Needed: the drum of a conveyor's drive pulley, 300 a year, which is covered with rubber and drives a flat belt.

1. The rubber strip is 6.35 mm thick; the covered pulley must measure 152.4 mm across at its middle.
2. Two end discs, 131.3 mm across and 6.35 mm thick, are welded inside, their outer faces 6 mm in from the drum's ends.
3. The belt is 355.6 mm wide, may drift 34 mm to either side, and should find its own way back to the middle.
4. The frame leaves 457.2 mm between its sides.
5. Belt force 2.3 kN, or 3.6 kN at starting; torque 67 N m, or 168 N m at starting.
6. The rubber must stay on even if its bond fails at an edge. Once the discs are in, only the outside can be reached.

The rubber fixes the outside: 152.4 less twice 6.35 is 139.7 mm. A 4 mm wall leaves a bore of 131.7 mm, which the discs enter with 0.4 mm of play. The belt's starting force, spread over its 355.6 mm between discs 407 mm apart, bends the drum with 206 N m, only about 4 MPa.

It is sawn from S235 tube, 425 mm long, to cover the belt and its drift. Turning then gives it a crown: the middle third stays straight and the ends fall by 0.8 mm on the radius, which brings the belt back to the middle.

Bonding alone could peel at the edges, so twelve 3.3 mm holes take blind rivets, set from outside. Six lie round each end, 196 mm from the middle. The discs' inner faces are at 200 mm, so the rivets' tails have room.

The part in build123d (millimetres):

```python
"""Drive shell."""

from collections import namedtuple
from build123d import *

INCH = 25.4
LEFT, RIGHT = 1, -1
SIDES = (RIGHT, LEFT)
PULLEY_D, PULLEY_L, CROWN = 6 * INCH, 16.75 * INCH, 0.8
DRIVE_SHELL_D = 5.5 * INCH
DRIVE_SHELL_WALL = 4
LAGGING_RIVETS, LAGGING_RIVET_AT, LAGGING_RIVET_TURN, LAGGING_RIVET_SINK = 6, 196, 20, 2.2  # round each end
Rivet = namedtuple("Rivet", "d hole head height")
SMALL_RIVET = Rivet(3.2, 3.3, 6.4, 1)
DOWN = (Align.CENTER, Align.CENTER, Align.MAX)
ABOUT_X = (0, 90, 0)


def crowned(d):
    """A pulley's face: straight in its middle third, falling toward both ends."""
    r, z = d / 2, PULLEY_L / 2
    with BuildPart() as drum:
        with BuildSketch(Plane.XZ):
            Polygon((0, -z), (r - CROWN, -z), (r, -z / 3), (r, z / 3), (r - CROWN, z), (0, z), align=None)
        revolve(axis=Axis.Z)
    return drum.part


def pulley_shell(d, wall):
    with BuildPart() as shell:
        add(crowned(d))
        Cylinder(d / 2 - wall, PULLEY_L, mode=Mode.SUBTRACT)
    return shell.part


RIVET_SEAT = PULLEY_D / 2 - LAGGING_RIVET_SINK
RIVET_SEATS = [Rot(0, 0, LAGGING_RIVET_TURN + k * 360 / LAGGING_RIVETS) * Pos(RIVET_SEAT, 0, s * LAGGING_RIVET_AT) * Rot(ABOUT_X) for s in SIDES for k in range(LAGGING_RIVETS)]
LAGGING_GRIP = RIVET_SEAT - DRIVE_SHELL_D / 2 + DRIVE_SHELL_WALL

with BuildPart() as shell:
    add(pulley_shell(DRIVE_SHELL_D, DRIVE_SHELL_WALL))
    with Locations(*RIVET_SEATS):
        Cylinder(SMALL_RIVET.hole / 2, 2 * LAGGING_GRIP, align=DOWN, mode=Mode.SUBTRACT)

result = shell.part
```
